This is the cable's half of a motor power connector: it covers four contacts and turns the lead to run level along the motor. Heights are above the frame; y is negative along the lead's way out.

- Sits at height 3 on the socket's plate, 27 x 19 mm, and presses a flat gasket whose outside is 22.3 x 12.4.
- Four M2 screws at 20.6 x 12.5, with washers 4.3 across.
- From below it takes an insert with a collar of 16.2 x 6.3 up to height 9.6, and walls up to 13.6. A tongue on the collar, 3 wide and out to y = -4.5, lets the insert in one way only. The socket's shroud, 16.1 x 6.2, stands in the same room up to 8.2. The contacts' crimps lie at 10.8 and must not lift when the halves mate.
- Lead 5.8 mm across, axis at 10.8. It is gripped by an 8.2 mm rubber bush against a loose ring 7.9 across and 2.5 long, and squeezed by a nut with an M11 x 0.75 thread.
- No higher than 25. IP55, 90 °C. 20,000 a year.

The hood, flange and lead neck form one sealed shell, so I mould them together in PBT-GF30 V0. A slide forms the sideways neck. The fine M11 x 0.75 thread is then turned, which avoids a parting line across it.

The flange is 25.4 x 17.4 x 3 mm and reaches past the gasket's outside all round. Where the cores' bay opens through it, over 9 mm at the front, it presses only the outer 1.4 mm of the gasket's 2.2 mm rim. The hood is 19 mm wide and rises to 17, scooped at its corners so that the screw heads sit on the flange. Its room is 16.5 x 6.6 mm up to a ledge at 9.6 that stops the insert. Above it, four pegs hang from the ceiling and hold the contacts down during mating.

The neck reaches y = -15.9. Its 8.2 mm bore ends on a seat at -8.6, where the loose ring rests. A 7.2 mm throat leads the cores on. The bush's squeeze therefore ends in the block and not on the crimps. The neck's plain tip, 9.9 mm across, starts the nut straight.

The part in build123d (millimetres):

```python
"""Power block."""

import functools
import math
from build123d import *

BLOCK_SCREWS = (20.6, 12.5)
M2_CLEAR = 2.3
BASE = (27, 19, 3)
PIN_PITCH = 3.4
PIN_XS = [(k - 1.5) * PIN_PITCH for k in range(4)]  # U, V, W, earth
BLOCK_FLANGE = (25.4, 17.4, 3)
HOOD_WIDE, HOOD_FRONT, HOOD_BACK, HOOD_TOP, HOOD_TOP_WIDE, HOOD_SHOULDER, HOOD_R = 19, -6, 6.2, 17, 14.6, 12.6, 4.5
HOOD_ROOM, HOOD_LEAD_IN, HOOD_LEDGE, HOOD_CEILING = (16.5, 6.6), 0.5, 9.6, 14.8
LEAD_Z = 10.8
GLAND_D = 11
GLAND_PITCH = 0.75
GLAND_THREAD_END = -13.6
GLAND_NOSE, GLAND_END, GLAND_SEAT, GLAND_BORE = 9.9, -15.9, -8.6, 8.2  # neck and nut enclose the bush
NUT_START = -9.6
BARREL_D = 1.8
BAY, THROAT = (9, 4.8), 7.2  # room and bore for the cores to fan out
UP = (Align.CENTER, Align.CENTER, Align.MIN)
DOWN = (Align.CENTER, Align.CENTER, Align.MAX)


def slope(angle):
    return math.tan(math.radians(angle))


def outline(points, plane=Plane.XY):
    """A polygon; a point's third number rounds it."""
    with BuildSketch(plane) as sketch:
        Polygon(*[p[:2] for p in points], align=None)
        for radius in sorted({p[2] for p in points if len(p) > 2 and p[2]}):
            spots = [p[:2] for p in points if p[2:] == (radius,)]
            fillet([v for v in sketch.vertices() if any(math.dist((v.X, v.Y), s) < 1e-4 for s in spots)], radius)
    return sketch.sketch


BLOCK_SPOTS = [(x * BLOCK_SCREWS[0] / 2, y * BLOCK_SCREWS[1] / 2) for x, y in ((1, 1), (-1, 1), (-1, -1), (1, -1))]
GLAND = Plane(origin=(0, 0, LEAD_Z), x_dir=(1, 0, 0), z_dir=(0, -1, 0))  # its z runs out along the lead
BLOCK_DECK = BASE[2] + BLOCK_FLANGE[2]


def hood_room():
    """Holds the plug insert under a ledge, and the cores above it."""
    with BuildPart() as room:
        with BuildSketch(Plane.XY.offset(BASE[2])):
            RectangleRounded(*HOOD_ROOM, 2.5)
        extrude(amount=HOOD_LEDGE - BASE[2], taper=0.7)
        with BuildSketch(Plane.XY.offset(BASE[2])):
            RectangleRounded(HOOD_ROOM[0] + 2 * HOOD_LEAD_IN, HOOD_ROOM[1] + 2 * HOOD_LEAD_IN, 2.5 + HOOD_LEAD_IN)
        extrude(amount=2 * HOOD_LEAD_IN, taper=45)
        with BuildSketch(Plane.XY.offset(BASE[2])):
            RectangleRounded(*BAY, 1, align=(Align.CENTER, Align.MAX))
        extrude(amount=HOOD_CEILING - BASE[2], taper=0.6)
        with BuildSketch(Plane.XY.offset(HOOD_LEDGE)):
            with Locations((0, -0.2)):
                RectangleRounded(HOOD_ROOM[0] - 2, HOOD_ROOM[1] - 1, 2)
        extrude(amount=HOOD_CEILING - HOOD_LEDGE, taper=2)
        with Locations(*[(x, 0, HOOD_CEILING) for x in PIN_XS]):
            Cone(0.6, 0.7, HOOD_CEILING - LEAD_Z - BARREL_D / 2 - 0.1, align=DOWN, mode=Mode.SUBTRACT)  # a peg keeps each contact down
    return room.part


@functools.cache
def make_power_block():
    half, lean = HOOD_WIDE / 2, (HOOD_TOP - BLOCK_DECK) * slope(1.5)
    with BuildPart() as block:
        extrude(outline([(-half, BLOCK_DECK), (half, BLOCK_DECK), (half - 0.2, HOOD_SHOULDER, 1), (HOOD_TOP_WIDE / 2, HOOD_TOP, 1), (-HOOD_TOP_WIDE / 2, HOOD_TOP, 1), (0.2 - half, HOOD_SHOULDER, 1)], Plane.XZ), HOOD_WIDE, both=True)
        extrude(outline([(HOOD_FRONT, BLOCK_DECK), (HOOD_BACK, BLOCK_DECK), (HOOD_BACK - lean, HOOD_TOP + 0.1, HOOD_R), (HOOD_FRONT + lean, HOOD_TOP + 0.1, 0.8)], Plane.YZ), HOOD_WIDE, both=True, mode=Mode.INTERSECT)
        with Locations(*[(x, y, BLOCK_DECK) for x, y in BLOCK_SPOTS]):
            Cone(2.3, 2.6, HOOD_TOP - BLOCK_DECK, align=UP, mode=Mode.SUBTRACT)  # room for the screw heads
        with BuildSketch(Plane.XY.offset(BASE[2])):
            RectangleRounded(*BLOCK_FLANGE[:2], 2)
        extrude(amount=BLOCK_FLANGE[2], taper=2)
        with Locations(GLAND.offset(-HOOD_FRONT - 1)):
            Cone(GLAND_D / 2 + 0.1, GLAND_D / 2, HOOD_FRONT - NUT_START - 0.5, align=UP)
        with Locations(GLAND.offset(-HOOD_FRONT)):
            Cylinder(GLAND_D / 2, HOOD_FRONT - GLAND_THREAD_END, align=UP)  # M11 x 0.75
        with Locations(GLAND.offset(-GLAND_THREAD_END)):
            Cone(GLAND_D / 2, GLAND_NOSE / 2, GLAND_PITCH / 2, align=UP)
            Cylinder(GLAND_NOSE / 2, GLAND_THREAD_END - GLAND_END, align=UP)
        with Locations((0, HOOD_FRONT + 0.5, LEAD_Z + GLAND_D / 2 - 0.5)):
            Box(1.4, 2.8, 1.1, align=(Align.CENTER, Align.MAX, Align.MIN))  # rib on the neck
        add(hood_room(), mode=Mode.SUBTRACT)
        with Locations(GLAND.offset(-GLAND_END)):
            Cone(GLAND_BORE / 2 - 0.08, GLAND_BORE / 2, GLAND_SEAT - GLAND_END, align=DOWN, mode=Mode.SUBTRACT)
            Cone(THROAT / 2 - 0.08, THROAT / 2 + 0.06, -GLAND_END - 3, align=DOWN, mode=Mode.SUBTRACT)
        with Locations(*BLOCK_SPOTS):
            Cylinder(M2_CLEAR / 2, BLOCK_DECK, align=UP, mode=Mode.SUBTRACT)
        with Locations((0, -2.4, HOOD_TOP)):
            Cone(0.5, 0.7, 0.3, align=DOWN, mode=Mode.SUBTRACT)  # dimple
    return block.part


result = make_power_block()
```
